- Carries a belt-drive motor on a machine wall and lets it slide to tension the belt. Datum: motor axis, with x along the slide.
- Motor behind it: flange FF215 with a 180 j6 spigot 4 mm high and four 14 mm holes on a 215 mm circle. The flange is 13 mm thick; the body is 192 mm square with the holes at its corners. The motor may be turned to any angle.
- Wall in front: four M10 socket-head screws, put in from the motor side, at (97, 105), (-85, 81), (-110, -105) and (97, -105) mm at mid-travel. Travel is 30 mm.
- Two M6 tensioner screws act along x from the minus side, at y = 10 and -40.
- Belt pull up to 3,150 N; motor and pulley about 41 kg.
- Nothing may stand out of the front face.
- Coolant splash; 1,500 a year.

With the motor square to the plate, its hole at (-76, 76) would cut into the slot at (-85, 81). I turn the hole pattern 40°, to 5°, 95°, 185° and 275°, so the body's flats face the wall screws. The tightest screw head then still clears the body by 1.7 mm at the end of travel; it takes only a small washer.

The plate is laser cut from S235 with its slots, 11 mm wide and 30 mm between end centres. The spigot bore is milled to 180.15 mm for location, with a 0.8 mm chamfer to clear the spigot's root radius.

Thickness is 12 mm. The flange's M12 screws are 30 mm long, and with 5 mm washers they would end flush with the front, but only at nominal size. A screw may be 0.4 mm too long and the rolled plate 0.5 mm too thin, so a tip could stand out by 0.9 mm and keep the plate off the wall. I therefore ask the motor's designer for washers 6 mm thick, with no minus tolerance: the tips then lie 1 mm under the front face, with 11 mm of thread engaged, and still 0.1 mm under it with the longest screw and the thinnest plate. The 12 mm also leaves 3 mm on each side of the M6 threads in the edge. The outline is 268 x 250 mm with one corner cut off. Primer keeps rust away.

The part in FreeCAD (millimetres):

```python
"""Slide plate."""

import FreeCAD as App
import Part
from FreeCAD import Vector
from math import cos, radians, sin, tan

TAP_DRILL = {3: 2.5, 4: 3.3, 5: 4.2, 6: 5, 8: 6.8, 10: 8.5, 12: 10.2}
PITCH = {3: 0.5, 4: 0.7, 5: 0.8, 6: 1, 8: 1.25, 10: 1.5, 12: 1.75}
RUN_OUT = 2.5  # pitches of drilled hole under a blind thread
SPIGOT_D = 180
BOLT_R = 107.5
PLATE_X, PLATE_H, PLATE_T, PLATE_CUT = (-140, 128), 250, 12, (54, 60)
PLATE_SLOTS = ((97, 105), (-85, 81), (-110, -105), (97, -105))
PLATE_SLOT_W, PLATE_TRAVEL, PLATE_BORE = 11, 30, SPIGOT_D + 0.15
PLATE_LEAD = 0.8  # clears the radius at the spigot's root
TENSIONER_Y, TENSIONER_THREAD, TENSIONER_SINK = (10, -40), 14, 8
MOTOR_ROLL = 40


def blind_hole(d, depth, drill_d, drill_depth):
    """A finished hole from z = 0 downward, with the drilled hole and its point beneath."""
    down = Vector(0, 0, -1)
    point = drill_d / 2 * tan(radians(20))
    hole = Part.makeCylinder(d / 2, depth, Vector(0, 0, 0), down)
    drilled = Part.makeCylinder(drill_d / 2, drill_depth - depth, Vector(0, 0, -depth), down)
    tip = Part.makeCone(drill_d / 2, 0, point, Vector(0, 0, -drill_depth), down)
    return hole.fuse(drilled).fuse(tip).removeSplitter()


def tapped(d, depth):
    return blind_hole(d, depth, TAP_DRILL[d], depth + RUN_OUT * PITCH[d])


def plate_corners():
    (x0, x1), y = PLATE_X, PLATE_H / 2
    return [(x0, -y), (x1, -y), (x1, y), (x0 + PLATE_CUT[0], y), (x0, y - PLATE_CUT[1])]


def slot(x, y):
    a, r = PLATE_TRAVEL / 2, PLATE_SLOT_W / 2
    p1, p2 = Vector(x - a, y - r, 0), Vector(x + a, y - r, 0)
    p3, p4 = Vector(x + a, y + r, 0), Vector(x - a, y + r, 0)
    outline = Part.Wire([
        Part.LineSegment(p1, p2).toShape(),
        Part.Arc(p2, Vector(x + a + r, y, 0), p3).toShape(),
        Part.LineSegment(p3, p4).toShape(),
        Part.Arc(p4, Vector(x - a - r, y, 0), p1).toShape(),
    ])
    return Part.Face(outline).extrude(Vector(0, 0, PLATE_T))


corners = [Vector(x, y, 0) for x, y in plate_corners()]
plate = Part.Face(Part.makePolygon(corners + corners[:1])).extrude(Vector(0, 0, PLATE_T))

plate = plate.cut(Part.makeCylinder(PLATE_BORE / 2, PLATE_T))  # 180 E9 for the FF215 spigot
for x, y in PLATE_SLOTS:
    plate = plate.cut(slot(x, y))

plate = plate.cut(Part.makeCone(PLATE_BORE / 2, PLATE_BORE / 2 + PLATE_LEAD, PLATE_LEAD, Vector(0, 0, PLATE_T - PLATE_LEAD)))

for k in range(4):
    angle = radians(45 - MOTOR_ROLL + 90 * k)
    plate = plate.cut(Part.makeCylinder(12 / 2, PLATE_T, Vector(BOLT_R * cos(angle), BOLT_R * sin(angle), 0)))

for y in TENSIONER_Y:
    place = App.Placement(Vector(PLATE_X[0], y, PLATE_T / 2), App.Rotation(Vector(0, 1, 0), -90))
    plate = plate.cut(tapped(6, TENSIONER_THREAD).transformed(place.toMatrix()))
    sink_depth = (TENSIONER_SINK - TAP_DRILL[6]) / 2
    plate = plate.cut(Part.makeCone(TENSIONER_SINK / 2, TAP_DRILL[6] / 2, sink_depth, place.Base, Vector(1, 0, 0)))

result = plate.removeSplitter()
Part.show(result)
```
